- Moving part of a slide; carries a 47 kg fixture past a fixed top cover. 1,200 a year. Its ends can pinch a hand, so the slide runs behind the machine's guard.
- Heights from the slide's underside, y from centre, x from the carriage's middle.
- Guide blocks: tops at 32, 34 wide, at y ±39; M4 on 26 x 26. One locates the carriage, the other must float sideways.
- Ball nut on an axis at 35.5: body 28, 37 long ahead of its flange; flange 48 with 40 flats, 10 thick, M5 on a 38 circle, tightened from behind. Up to 2 kN.
- At the rear stop, a bearing set 39 wide and 49 high reaches to x 13.5; its feet, 60 wide and with their screws up to 22, reach to x 28.5.
- Bumpers, 20 across at height 46.5, strike at x ±31 with 4.2 kN a pair: y ±24 in front, ±34 behind.
- Cover: y ±55, from 62 up to 74. Base: floor at 10; walls up to 48, from y ±58.5 out to ±67.5.
- Fixture: M5 on 72 x 122, 6 mm dowels 122 apart. A sensor flag needs two M5, 50 apart, on one side.

The fixture sits outside the cover while guides and nut lie under it, so the section is a deck with two upright wings. I extrude that in 6061 and mill the mating faces.

The wings are 11 thick, from y 56 to 67, and rise to 78, which is 4 above the cover. Their tops hold the M5 and dowel holes, 15 deep. Both sides get the flag's threads, so the part suits either hand.

The deck is 24.5 thick over the blocks. A central boss reaches down to height 16 and holds the nut in a 28.5 bore, closed all round for 29 mm; the 0.5 play lets the screw centre it. Behind the nut's seat a bay 41 wide keeps the flange from turning and lets the bearing set in. Nothing there hangs below height 28, so the set's wider feet pass underneath.

Both ends are notched 14 deep for the bumpers, which keeps the length at 90. One block bears on the boss's side as its shoulder. The other side is cut back 0.5, so that block follows its own rail.

CAD program (CadQuery, mm):

```python
"""Carriage."""

import math
import cadquery as cq

SCREW_Z = 35.5
PITCH = {3: 0.5, 4: 0.7, 5: 0.8, 6: 1}
CLEARANCE = {3: 3.4, 4: 4.5, 5: 5.5, 6: 6.6}
DRILL_POINT, LEAD_IN, REAM_UNDER, REAM_RUNOUT = 140, 0.5, 0.2, 1.5
M4_HEAD_BORE = 7.5
SEAT_Z = 8
RAIL_Y = 39
BLOCK_W = 34
BLOCK_H = 24
BLOCK_HOLE_PITCH = 26
FREE_SIDE = 0.5  # the far block follows its rail, this far off the carriage's shoulder
CARRIAGE_L, WING_Y0, WING_Y1, WING_Z0, WING_Z1, WING_EDGE, WING_ROOT_Y = 90, 56, 67, 49.5, 78, 0.5, 58
DECK_Z0, DECK_Z1, BOSS_Z = 46, 56.5, 16
BOSS_HALF, PAD_Z = RAIL_Y - BLOCK_W / 2, SEAT_Z + BLOCK_H
STRIKE_X, STRIKE_Z, NOSE_NOTCH_HALF, REAR_NOTCH_HALF = 31, 30, 37, 47  # the bumpers reach into a notch at each end
NUT_SEAT_X = -2
BAY_HALF = 20.5
BLOCK_SHOULDER_H = 4
BLOCK_BORE_DEPTH = 4.3
NUT_THREAD = 11.5
NUT_FLOAT = 0.5  # the screw centres the nut, and the bay clocks its flats, before the flange is screwed on
WING_ROWS, WING_PITCH, WING_HOLE_DEPTH, WING_DOWEL_D = 122, 72, 15, 6
SIDE_PITCH, SIDE_Z = 50, 62
NUT_D = 28
NUT_PCD = 38
SIDES = (-1, 1)
BLOCK_THREADS = [(u * BLOCK_HOLE_PITCH / 2, v * BLOCK_HOLE_PITCH / 2) for u in SIDES for v in SIDES]
BLOCK_HOLES = [(x, s * RAIL_Y + y) for s in SIDES for x, y in BLOCK_THREADS]
WING_THREADS = [(u * WING_PITCH / 2, s * WING_ROWS / 2) for s in SIDES for u in SIDES]
WING_DOWELS = [(0, s * WING_ROWS / 2) for s in SIDES]
NUT_HOLES = [(NUT_PCD / 2 * math.cos(math.radians(a)), NUT_PCD / 2 * math.sin(math.radians(a))) for a in (45, 135, 225, 315)]


def across(x):
    """The plane across the slide at x; its coordinates are y and z."""
    return cq.Workplane("YZ", origin=(x, 0, 0))


def both_sides(half):
    """A symmetric outline from its +y half, which runs from the bottom to the top."""
    return [*half, *((-y, z) for y, z in reversed(half))]


def hole(*steps, mouth=0, point=False):
    """The room of a hole below z = 0, from steps (diameter, depth), with a chamfered mouth and a drill's point."""
    profile, top = [(0, 0), (steps[0][0] / 2 + mouth, 0)], mouth
    for d, depth in steps:
        profile += [(d / 2, -top), (d / 2, -depth)]
        top = depth
    tip = top + point * steps[-1][0] / 2 / math.tan(math.radians(DRILL_POINT / 2))
    profile = list(dict.fromkeys(profile + [(0, -tip)]))
    return cq.Workplane("XZ").polyline(profile).close().revolve(360, (0, 0), (0, 1))


def pilot_depth(d, depth):
    """How deep a blind thread is drilled."""
    return depth + 3 * PITCH[d]


def reamer_drill(d):
    return round(d - REAM_UNDER, 1)


def blind_thread(d, depth):
    return hole((d, depth), (d - PITCH[d], pilot_depth(d, depth)), point=True)


def blind_reamed(d, depth):
    return hole((d, depth), (reamer_drill(d), depth + REAM_RUNOUT), mouth=LEAD_IN, point=True)


def holes(tool, face, points):
    """The tool at each point of a face's workplane."""
    return face.pushPoints(points).eachpoint(lambda loc: tool.val().moved(loc), True)


def carriage_section():
    """The carriage's extrusion."""
    wing = [(WING_ROOT_Y, WING_Z0), (WING_Y1 - WING_EDGE, WING_Z0), (WING_Y1, WING_Z0 + WING_EDGE), (WING_Y1, WING_Z1 - WING_EDGE),
            (WING_Y1 - WING_EDGE, WING_Z1), (WING_Y0, WING_Z1), (WING_Y0, DECK_Z1)]
    return both_sides([(BOSS_HALF, BOSS_Z), (BOSS_HALF, PAD_Z), (WING_Y0, PAD_Z), (WING_Y0, DECK_Z0), *wing])


end = CARRIAGE_L / 2
carriage = across(-end).polyline(carriage_section()).close().extrude(CARRIAGE_L)

# the far block stands clear of the boss
carriage = carriage.cut(
    cq.Workplane(origin=(-end, BOSS_HALF - FREE_SIDE, BOSS_Z)).box(CARRIAGE_L, FREE_SIDE, PAD_Z - BOSS_Z, centered=False)
)

# pads and deck are cut back at both ends to the faces that strike the bumpers
for x, notch in ((-end, NOSE_NOTCH_HALF), (STRIKE_X, REAR_NOTCH_HALF)):
    carriage = carriage.cut(
        across(x)
        .polyline(both_sides([(WING_Y0, STRIKE_Z), (WING_Y0, DECK_Z0), (notch, DECK_Z0), (notch, DECK_Z1)]))
        .close()
        .extrude(end - STRIKE_X)
    )

# bay for the nut's flange and the fixed bearing set; the blocks' shoulders run on beside it
for x, width, top in (
    (NUT_SEAT_X, 2 * BAY_HALF, DECK_Z1),
    (NUT_SEAT_X, 2 * WING_Y0, PAD_Z - BLOCK_SHOULDER_H),
    (STRIKE_X, 2 * WING_Y0, PAD_Z),
):
    carriage = carriage.cut(
        cq.Workplane(origin=(x, 0, BOSS_Z)).box(CARRIAGE_L, width, top - BOSS_Z, centered=(False, True, False))
    )

nut_seat = cq.Workplane("YZ", origin=(NUT_SEAT_X, 0, SCREW_Z))
wing_top = cq.Workplane("XY", origin=(0, 0, WING_Z1))
carriage = (
    carriage
    .cut(holes(hole((NUT_D + NUT_FLOAT, end + NUT_SEAT_X), mouth=LEAD_IN), nut_seat, [(0, 0)]))
    .cut(holes(blind_thread(5, NUT_THREAD), nut_seat, NUT_HOLES))
    .copyWorkplane(cq.Workplane("XY", origin=(0, 0, DECK_Z1)))
    .pushPoints(BLOCK_HOLES)
    .cboreHole(CLEARANCE[4], M4_HEAD_BORE, BLOCK_BORE_DEPTH, DECK_Z1 - PAD_Z)
    .cut(holes(blind_thread(5, WING_HOLE_DEPTH), wing_top, WING_THREADS))
    .cut(holes(blind_reamed(WING_DOWEL_D, WING_HOLE_DEPTH), wing_top, WING_DOWELS))
    .cut(
        cq.Workplane("XZ")
        .pushPoints([(u * SIDE_PITCH / 2, SIDE_Z) for u in SIDES])
        .circle(5 / 2)
        .extrude(WING_Y1, both=True)
    )
)

result = carriage
```
